Forearm of a tabletop robot, carrying its drives on top. Datum: elbow axis, underside z = 0, x toward the tool shaft.

- Elbow reducer: body 63, flange seat z = 18, twelve M3 on 71; an 80 mm adapter above.
- Shaft, x = 200: nut body 42, seat z = 15, six M3 on 48. Housing 74 on the same seat, five M3 from below on 68 (0°, ±55°, ±110°).
- Motor stands: 10 wide, y ±34.5, x 36 to 123, z = 15; M5 from below at x 46, 79.5, 113. Outside each, a 2 mm bracket.
- Idler block 43 x 52, x 114 to 157, axis x = 142, z = 8, sliding; M4 at ±7, ±21.
- Underside: stop anvil 26 x 36 at x = 47, its foot 5 thick, M5 at y ±11, 10 kN sideways; pad screw M4, x = 69; nose disc 75.5 x 3, three M3 on 58 (±30°, 180°).
- Cover: 3 mm wall, seam z = 21, end radii 49 and 44.5; two M4 at 150° and 210°, z = 25.5.
- 150 N down at the shaft; up to 2.7 kN on the housing when the lift runs onto its buffer.
- 300 a year.

So many seats at different heights suit a tray, sand-cast in A356-T6 over one core and milled from both sides. Tooling stays cheap at 300 a year.

The body is 20 mm thick inside, with three bays that save weight. The floor stays 14 mm where the pad's blind thread comes up, and is 6 mm at its thinnest. Beside that thin bay run two bands 15 thick and 18 wide. Alone they carry 150 N x 111 mm = 16.7 N m at 12 MPa.

A lift that runs onto its buffer brings up to 2.7 kN. The arm is weakest at x = 58, where the anvil's pocket meets the first bay; with the lip, the section modulus there is about 2800 mm³. 2.7 kN x 142 mm = 383 N m makes 137 MPa. T6 yields at 165 MPa; as cast, at about 85 MPa, neither this section nor the anvil's wall would be safe.

A lip 9 high, set in 3.6 mm from the edge, locates the cover and leaves its wall 0.6 mm of play. The idler's pocket guides the block's sides and is longer than the block, so that it can slide.

The anvil sits in a pocket 7.5 deep. Its wall takes the stop's sideways force, 10 kN on 18 x 5 mm or 111 MPa, and the screws only keep the anvil from tipping.

The model, in CadQuery:

```python
"""Outer arm."""

import math
import cadquery as cq

OUTER_L = 200
PITCH = {3: 0.5, 4: 0.7, 5: 0.8, 6: 1.0, 8: 1.25, 20: 1.0, 25: 1.5, 28: 1.5}
TAP_DRILL = {3: 2.5, 4: 3.3, 5: 4.2, 6: 5.0, 8: 6.8, 25: 23.5}
CLEAR = {3: 3.4, 4: 4.5, 5: 5.5, 6: 6.6, 8: 9}
COUNTERBORE = {3: 6, 4: 7.5, 5: 10, 8: 14}
LEAD = 0.5
LOOSE = 0.2
ANVIL_ENDS = (34, 60)
ANVIL_W = 36
ANVIL_SINK = 7.5
ANVIL_SCREW_Y = 11
J2_BUFFER_SCREW = (69, 0)
OUTER_PLAN = (49, 44.5, 1200)
OUTER_T, OUTER_EDGE, OUTER_TUCK = 21, 4, 0.8
LIP_H, LIP_OUT, LIP_IN, SHELF_Z, FLOOR_T = 9, 3.6, 8.5, 20, 6
OUTER_BAYS = [(56, 84, 48, 14), (89, 104, 48, FLOOR_T), (112, 160, 49, 10)]  # from, to, width, floor
J2_SEAT, J2_SEAT_D, NOSE_SEAT = 18, 82, 15
COVER_SCREW_ANGLES, COVER_SCREW_Z = (150, 210), 4.5  # at the rear
SIZE_17 = dict(d=79, flange=8, length=37, body=63, output=50, pilot=48, pilot_h=2, cup=42.5, cup_l=25, pcd=71, screw=3, out_pcd=27, out_n=6, out_screw=5, out_depth=10, dowel_r=18, ring=54)
GEAR_SCREWS = 12
NUT_BODY = 42
NUT_PCD = 48
HOUSING_D = 74
HOUSING_PCD = 68
HOUSING_ANGLES = (0, 55, 110, 250, 305)
NOSE_COVER_D = 75.5
NOSE_COVER_T = 3
NOSE_COVER_PCD = 58
SECOND_BELT, SECOND_TEETH = (3, 240, 15), (18, 60)
STAND_T = 10
STAND_Y = 34.5
STAND_ENDS = (36, 123)
STAND_SCREW_X = (46, 79.5, 113)
TRAVEL = 4
IDLER_SEAT = 8
IDLER_ENDS = (-28, 15)
IDLER_FOOT_W = 52
IDLER_SCREWS = [(x, y) for x in (-7, 7) for y in (-21, 21)]
BRACKET_T = 2


def polar(radius, angle):
    return radius * math.cos(math.radians(angle)), radius * math.sin(math.radians(angle))


def circle_of(d, count, first=0):
    return [polar(d / 2, first + 360 * k / count) for k in range(count)]


def shifted(points, x, y=0):
    return [(px + x, py + y) for px, py in points]


def slope(angle):
    return math.tan(math.radians(angle))


def pitch_r(belt, teeth):
    return belt[0] * teeth / (2 * math.pi)


def centres(belt, teeth):
    """The centre distance that a belt gives its two pulleys."""
    small, large = (pitch_r(belt, n) for n in teeth)
    free = belt[1] - math.pi * (small + large)
    return round((free + math.sqrt(free**2 - 8 * (large - small) ** 2)) / 4, 2)


def flank(plan, length):
    """Where a bowed flank leaves the first end's circle, its crest, and where it meets the other's."""
    r0, r1, bow = plan
    x = ((bow - r0) ** 2 - (bow - r1) ** 2 + length**2) / (2 * length)
    y = math.sqrt((bow - r0) ** 2 - x**2)
    return (
        (-x * r0 / (bow - r0), y * r0 / (bow - r0)),
        (x, bow - y),
        (length + (length - x) * r1 / (bow - r1), y * r1 / (bow - r1)),
    )


def inset(plan, by):
    return tuple(r - by for r in plan)


IDLER_X = OUTER_L - centres(SECOND_BELT, SECOND_TEETH)
STAND_SCREWS = [(x, y) for x in STAND_SCREW_X for y in (-STAND_Y, STAND_Y)]
NOSE_COVER_SCREWS = [polar(NOSE_COVER_PCD / 2, a) for a in (-30, 30, 180)]
HOUSING_SCREWS = [polar(HOUSING_PCD / 2, a) for a in HOUSING_ANGLES]
ANVIL_SCREWS = [(sum(ANVIL_ENDS) / 2, side * ANVIL_SCREW_Y) for side in (1, -1)]
BRACKET_Y = STAND_Y + STAND_T / 2 + BRACKET_T


def turned(profile):
    """Revolves (radius, z) points about z."""
    return cq.Workplane("XZ").polyline(profile).close().revolve(360, (0, 0, 0), (0, 1, 0))


def top(z):
    return cq.Plane((0, 0, z), (1, 0, 0), (0, 0, 1))


def under(z):
    """A face that looks down, with the piece's own x; y is mirrored."""
    return cq.Plane((0, 0, z), (1, 0, 0), (0, 0, -1))


def side_face(radius, angle, z):
    """A face that looks outward from the z axis."""
    return cq.Plane((*polar(radius, angle), z), (0, 0, 1), (*polar(1, angle), 0))


def sunk(face, points, profile):
    """Round holes of (radius, depth) points, sunk into the face at each point."""
    outline = [(0, -profile[0][1]), *((r, -depth) for r, depth in profile)]
    if profile[-1][0]:
        outline.append((0, -profile[-1][1]))
    tool = turned(outline).val()
    return cq.Workplane(face).pushPoints(points).eachpoint(lambda loc: tool.moved(loc), True)


def drilled(face, points, d, depth):
    return sunk(face, points, [(d / 2, 0), (d / 2, depth)])


def bored(face, points, d, depth):
    """A seat with a lead-in."""
    return sunk(face, points, [(d / 2 + LEAD, 0), (d / 2, LEAD), (d / 2, depth)])


def run_out(size):
    """How much deeper than its thread a blind hole is drilled."""
    return min(3 * PITCH[size], 4)


def tapped(face, points, size, depth):
    core, floor = TAP_DRILL[size] / 2, depth + run_out(size)
    return sunk(face, points, [(size / 2, 0), (size / 2, depth), (core, depth), (core, floor), (0, floor + core * slope(20))])


def counterbored(face, points, size, sink, depth):
    r = COUNTERBORE[size] / 2
    return sunk(face, points, [(r, 0), (r, sink), (CLEAR[size] / 2, sink), (CLEAR[size] / 2, depth)])


def arm_outline(plan, length, z=0):
    """Two round ends joined by bowed flanks."""
    (x0, y0), (xm, ym), (x1, y1) = flank(plan, length)
    return (
        cq.Workplane(top(z))
        .moveTo(x0, y0)
        .threePointArc((-plan[0], 0), (x0, -y0))
        .threePointArc((xm, -ym), (x1, -y1))
        .threePointArc((length + plan[1], 0), (x1, y1))
        .threePointArc((xm, ym), (x0, y0))
        .close()
    )


def arm_loft(rows):
    """Joins outlines given as (z, inset)."""
    wires = [arm_outline(inset(OUTER_PLAN, by), OUTER_L, z).val() for z, by in rows]
    return cq.Workplane(obj=cq.Solid.makeLoft(wires, True))


def pad(z, x0, x1, y0, y1, corner):
    return (
        cq.Sketch()
        .rect(x1 - x0, y1 - y0)
        .vertices()
        .fillet(corner)
        .moved(cq.Location(cq.Vector((x0 + x1) / 2, (y0 + y1) / 2, z)))
    )


def raised(sketch, height):
    return cq.Workplane("XY").placeSketch(sketch).extrude(height)


def outer_arm_outside():
    """A tray with the ledge and lip that take the cover."""
    tray = arm_loft([(0, OUTER_TUCK), (OUTER_T, 0)]).faces("<Z").edges().fillet(OUTER_EDGE)
    return tray.union(arm_outline(inset(OUTER_PLAN, LIP_OUT), OUTER_L, OUTER_T).extrude(LIP_H))


def bay(x0, x1, wide, floor):
    """The room between two ribs."""
    rows = ((floor, 2.6), (floor + 2, 0.6), (SHELF_Z + 2, 0))
    sections = [pad(z, x0 + by, x1 - by, by - wide / 2, wide / 2 - by, 6 - by) for z, by in rows]
    return cq.Workplane("XY").placeSketch(*sections).loft(ruled=True)


def cover_screw_face(angle, radius, z):
    return side_face(radius, angle, z + COVER_SCREW_Z)


def stand_seat(side, z=0):
    """Takes a motor stand and the deck bracket beside it."""
    return pad(z, STAND_ENDS[0] - 4, STAND_ENDS[1] + 4, *sorted((side * (STAND_Y - STAND_T / 2 - LOOSE), side * (BRACKET_Y + 0.5))), 3.5)


def idler_seat(z=0):
    """Guides the idler's housing as it tensions the second roll belt."""
    return pad(z, IDLER_X + IDLER_ENDS[0] - TRAVEL, IDLER_X + IDLER_ENDS[1] + TRAVEL, -(IDLER_FOOT_W + LOOSE) / 2, (IDLER_FOOT_W + LOOSE) / 2, 4.5)


def anvil_outline(z=0):
    return pad(z, ANVIL_ENDS[0], ANVIL_ENDS[1], -ANVIL_W / 2, ANVIL_W / 2, 4)


nose, crown = [(OUTER_L, 0)], OUTER_T + LIP_H

# the room inside the lip and the bays between the ribs
arm = outer_arm_outside().cut(arm_loft([(SHELF_Z, LIP_IN + 2), (SHELF_Z + 2, LIP_IN + 0.3), (crown, LIP_IN)]))
for x0, x1, wide, floor in OUTER_BAYS:
    arm = arm.cut(bay(x0, x1, wide, floor))
for angle in COVER_SCREW_ANGLES:
    arm = arm.cut(drilled(cover_screw_face(angle, OUTER_PLAN[0] - LIP_OUT, OUTER_T), [(0, 0)], 4, 7))

# elbow
arm = (
    arm.cut(drilled(top(crown), [(0, 0)], J2_SEAT_D, crown - J2_SEAT))
    .cut(bored(top(J2_SEAT), [(0, 0)], SIZE_17["body"], J2_SEAT))
    .cut(tapped(top(J2_SEAT), circle_of(SIZE_17["pcd"], GEAR_SCREWS), SIZE_17["screw"], 7.5))
    .cut(raised(anvil_outline(), ANVIL_SINK))
    .cut(tapped(under(ANVIL_SINK), ANVIL_SCREWS, 5, 8.5))
    .cut(tapped(under(0), [J2_BUFFER_SCREW], 4, 9.5))
)

# nose
arm = (
    arm.cut(drilled(top(crown), nose, HOUSING_D, crown - NOSE_SEAT))
    .cut(bored(top(NOSE_SEAT), nose, NUT_BODY, NOSE_SEAT))
    .cut(tapped(top(NOSE_SEAT), shifted(circle_of(NUT_PCD, 6), OUTER_L), 3, 7.5))
    .cut(counterbored(under(0), shifted(HOUSING_SCREWS, OUTER_L), 3, NOSE_SEAT / 2, NOSE_SEAT))
    .cut(drilled(under(0), nose, NOSE_COVER_D + 0.5, NOSE_COVER_T))
    .cut(tapped(under(NOSE_COVER_T), shifted(NOSE_COVER_SCREWS, OUTER_L), 3, 6.5))
)

# seats of the motor stands and the idler
for side in (1, -1):
    arm = arm.cut(raised(stand_seat(side, NOSE_SEAT), crown))
arm = (
    arm.cut(counterbored(under(0), STAND_SCREWS, 5, 6, NOSE_SEAT))
    .cut(raised(idler_seat(IDLER_SEAT), crown))
    .cut(drilled(top(IDLER_SEAT), shifted(IDLER_SCREWS, IDLER_X), 4, IDLER_SEAT))
)

result = arm
```
